Two folding arms hold up the overhanging part of a wide tile beside a floor-standing cutter. Datum: pivot axis, floor z 0.
- The arm turns on an upright M8 x 35 bolt whose head seats at z 48. It hangs against a boss face at z 35; two washers (2.1 mm together) and a 9.2 mm lock nut go below it.
- Within 45 mm of the axis it passes through an opening in the base and must stay below z 35.
- Its top must be level with the tables at z 64, and its tip must stand on the floor.
- Folded, it lies in a recess whose back is 19 mm inward from the axis and ends 260 mm along from it.
- It carries up to 220 N of tile anywhere along its length.
- Wet grit, knocks in a van.
- The same part serves left and right: 16,000 a year.

The arm has to be low at its pivot, high under the tile and down on the floor at its tip. Moulding gives that cranked shape in one piece, and glass-filled nylon (PA6-GF30) stands water and knocks.

The root lies between z 14 and 35 and climbs to z 64 once it is clear of the base. The beam is 30 mm wide and 260 mm from pivot to tip, as far as the recess's back reaches. A hollow foot takes up the last 31 mm and reaches the floor, so the tile's weight goes straight down and the pivot isn't left to hold a cantilever.

The beam is an open channel with 3.5 mm walls, a rib along its middle and two across, which keeps the walls even for moulding. The hub is 8 mm thick with an 8.3 mm hole, so the 35 mm bolt still passes right through its nut. Each side wall has two windows, formed by side cores.

The model, in FreeCAD:

```python
"""Swing arm."""

from math import acos, atan2, cos, degrees, hypot, radians, sin, tan

import FreeCAD as App
import Part
from FreeCAD import Vector

TABLE_Z = 64
ARM_W = 30
ARM_L = 260
ROOT_Z = (14, 35)
HUB_Z = 27

ARM_PARTING, ARM_FOOT = ROOT_Z[1] - 2, ARM_L - 31

X_AXIS, Y_AXIS, Z_AXIS = Vector(1, 0, 0), Vector(0, 1, 0), Vector(0, 0, 1)


def prism(points, direction):
    return Part.Face(Part.makePolygon(points + points[:1])).extrude(direction)


def rounded(points, radii):
    """Corner circles (x, y, radius) of a counterclockwise polygon."""
    corners = [Vector(x, y, 0) for x, y in points]
    circles = []
    for i, radius in enumerate(radii):
        corner = corners[i]
        u = (corners[i - 1] - corner).normalize()
        v = (corners[(i + 1) % len(corners)] - corner).normalize()
        centre = corner + (u + v) * (radius / u.cross(v).Length)
        circles.append((centre.x, centre.y, radius))
    return circles


def tapered(circles, height, taper):
    """Solid around counterclockwise circles, from z = 0 up, narrowing by taper degrees."""
    inset = height * tan(radians(taper))

    # directions in which the straight sides face
    normals = []
    for (x1, y1, r1), (x2, y2, r2) in zip(circles, circles[1:] + circles[:1]):
        dx, dy = x2 - x1, y2 - y1
        normals.append(atan2(dy, dx) - acos((r1 - r2) / hypot(dx, dy)))

    # conical corners
    low, high, cones = [], [], []
    for i, (x, y, radius) in enumerate(circles):
        start, end = normals[i - 1], normals[i]
        centre = Vector(x, y, 0)
        sweep = degrees(end - start) % 360
        cone = Part.makeCone(radius, radius - inset, height, centre, Z_AXIS, sweep)
        cones.append(cone.rotated(centre, Z_AXIS, degrees(start)))
        a = Vector(cos(start), sin(start), 0)
        b = Vector(cos(end), sin(end), 0)
        low += [centre + a * radius, centre, centre + b * radius]
        centre = Vector(x, y, height)
        high += [centre + a * (radius - inset), centre, centre + b * (radius - inset)]

    # flat-sided core between them
    faces = [Part.Face(Part.makePolygon(ring + ring[:1])) for ring in (low, high)]
    for i in range(len(low)):
        side = [low[i - 1], low[i], high[i], high[i - 1], low[i - 1]]
        faces.append(Part.Face(Part.makePolygon(side)))
    core = Part.Solid(Part.Shell(faces))
    return core.multiFuse(cones).removeSplitter()


def arm_shape(wall):
    """The swing arm's beam (wall = 0) or the room under it."""
    half = ARM_W / 2 - wall
    bottom = 10 if wall else ARM_PARTING
    shape = tapered(
        [(0, 0, half), (ARM_L - ARM_W / 2, 0, half)],
        TABLE_Z - wall - bottom,
        0.6 if wall else 1.2,
    )
    if not wall:
        shape = shape.fuse(shape.mirror(Vector(), Z_AXIS)).removeSplitter()
    shape = shape.translated(Vector(0, 0, bottom))
    rim = [e for e in shape.Edges if e.BoundBox.ZMin > TABLE_Z - wall - 0.1]
    shape = shape.makeFillet(5.5 - wall, rim)

    top = TABLE_Z + 3
    if wall:
        # the room ends at the foot, on a slightly leaning face
        underside = [(-20, 10), (ARM_FOOT + 0.1 + 0.01 * (ARM_PARTING - 10), 10)]
        end = (ARM_FOOT + 0.1 + 0.01 * (ARM_PARTING - top), top)
    else:
        underside = [
            (-20, ROOT_Z[0]),
            (76, ROOT_Z[0]),
            (125, 24),
            (224, ARM_PARTING - 1),
            (ARM_L + 5, ARM_PARTING - 1),
        ]
        end = (ARM_L + 5, top)
    bend = (50 + wall / 2, ROOT_Z[1] - wall)
    side = underside + [end, (82 + wall * 1.4, top), bend, (-20, ROOT_Z[1] - wall)]
    profile = prism([Vector(x, ARM_W, z) for x, z in side], Vector(0, -2 * ARM_W, 0))
    middle = Vector(bend[0], 0, bend[1])
    bend_edges = [e for e in profile.Edges if (e.CenterOfMass - middle).Length < 0.01]
    profile = profile.makeFillet(6 + wall, bend_edges)
    return shape.common(profile)


def foot_shape(inset, top, taper):
    half = ARM_W / 2 - inset
    left, right = ARM_FOOT + inset, ARM_L - inset
    section = rounded(
        [(left, -half), (right, -half), (right, half), (left, half)],
        [7 - inset, half - 0.2, half - 0.2, 7 - inset],
    )
    foot = tapered(section, top, taper)
    return foot.rotated(Vector(), X_AXIS, 180).translated(Vector(0, 0, top))


# room under the beam, less the hub boss and the ribs
hub_h = ROOT_Z[1] - HUB_Z
hub = Part.makeCone(
    8, 8 - hub_h * tan(radians(1)), hub_h, Vector(0, 0, ROOT_Z[1]), Vector(0, 0, -1)
)
room = arm_shape(3.5).cut(hub)
for x in (40, 92):
    rib = prism(
        [
            Vector(x + dx, ARM_W, z)
            for dx, z in [(1.6, TABLE_Z), (0.9, -2), (-0.9, -2), (-1.6, TABLE_Z)]
        ],
        Vector(0, -2 * ARM_W, 0),
    )
    room = room.cut(rib)
long_rib = prism(
    [Vector(40, y, z) for y, z in [(1.7, TABLE_Z), (1, -2), (-1, -2), (-1.7, TABLE_Z)]],
    Vector(ARM_L, 0, 0),
)
room = room.cut(long_rib)

# windows in one side, opening outwards
upper_window = rounded([(103, 47), (219, 47), (219, 56), (103, 56)], [2.5] * 4)
lower_window = rounded([(108, 27), (149, 35), (149, 41), (108, 37)], [2] * 4)
windows = Part.makeCompound(
    [
        tapered(window, 60, -1).rotated(Vector(), X_AXIS, 90).translated(Vector(0, -9, 0))
        for window in (upper_window, lower_window)
    ]
)

bore = Part.makeCylinder(8.3 / 2, 10, Vector(0, 0, HUB_Z))

result = arm_shape(0).cut(room)
# hollow foot
result = result.fuse(foot_shape(0.1, ARM_PARTING, 2))
result = result.cut(foot_shape(4.2, TABLE_Z - 3, -0.6))
result = result.cut(bore)
result = result.cut(windows)
result = result.cut(windows.mirror(Vector(), Y_AXIS))
result = result.removeSplitter()
Part.show(result)
```
